The rinse station of a wet bench has an exhaust shaft behind it, open at the front until this part closes it. If it leaked, the fan would draw air from the cupboard below instead of mist from the deck.

- The shaft's two side plates stand with their outer faces 368 mm apart and their front edges 60 mm ahead of the rear wall.
- The shaft's floor has its underside at z 660, measured from the room's floor.
- The deck's underside is at z 905; the deck is screwed down on the shaft.
- Water pipes begin 147 mm ahead of the rear wall.
- Suction up to 600 Pa, with acid mist.
- One in a bench, 12 a year.

The plate has to seal against two sides, a floor and the deck, so it covers all their front edges: 368 mm wide, and 245 mm high from z 660 to 905. Welds run down both sides and along the bottom. The deck presses on the top edge, which is sawn straight for that.

PP is chosen because the mist is acid and the neighbours are welded PP.

At 10 mm thick, the plate spans 348 mm between the sides. A suction of 600 Pa bends it with 0.0006 × 348² / 8 / 16.7 = 0.54 MPa, so it needs no rib. It ends 70 mm ahead of the wall, well clear of the water pipes.

There are no holes, and the panel saw makes it in four cuts.

CAD program (OpenSCAD, mm):

```openscad
// Shaft front. The deck is screwed down on the shaft's edges, so 94% of the air comes from over the deck, with the doors open or shut.
// Drawn lying on its back: x runs from the shaft's middle, y up from the top of the shaft's floor (z 670 in the room), and z forward from the side plates' front edges.

$fn = 96;

DECK = 925;
DECK_T = 20;
DECK_UNDER = DECK - DECK_T;
DECK_SLOT_PITCH = 180;
WALL_SLOT = [170, 30];
DECK_SLOT = [168, 22];
PLENUM_T = 10;
DUCT_Z = 755;
SHAFT_W = DECK_SLOT_PITCH + DECK_SLOT[0];
SHAFT_Z = DUCT_Z - WALL_SLOT[0] / 2;

function span(size) = [-size / 2, size / 2];

// A box between the limits in x, y and z.
module block(x, y, z) {
    translate([x[0], y[0], z[0]])
        cube([x[1] - x[0], y[1] - y[0], z[1] - z[0]]);
}

x = span(SHAFT_W + 2 * PLENUM_T);
y = [-PLENUM_T, DECK_UNDER - SHAFT_Z];
z = [0, PLENUM_T];

block(x, y, z);
```
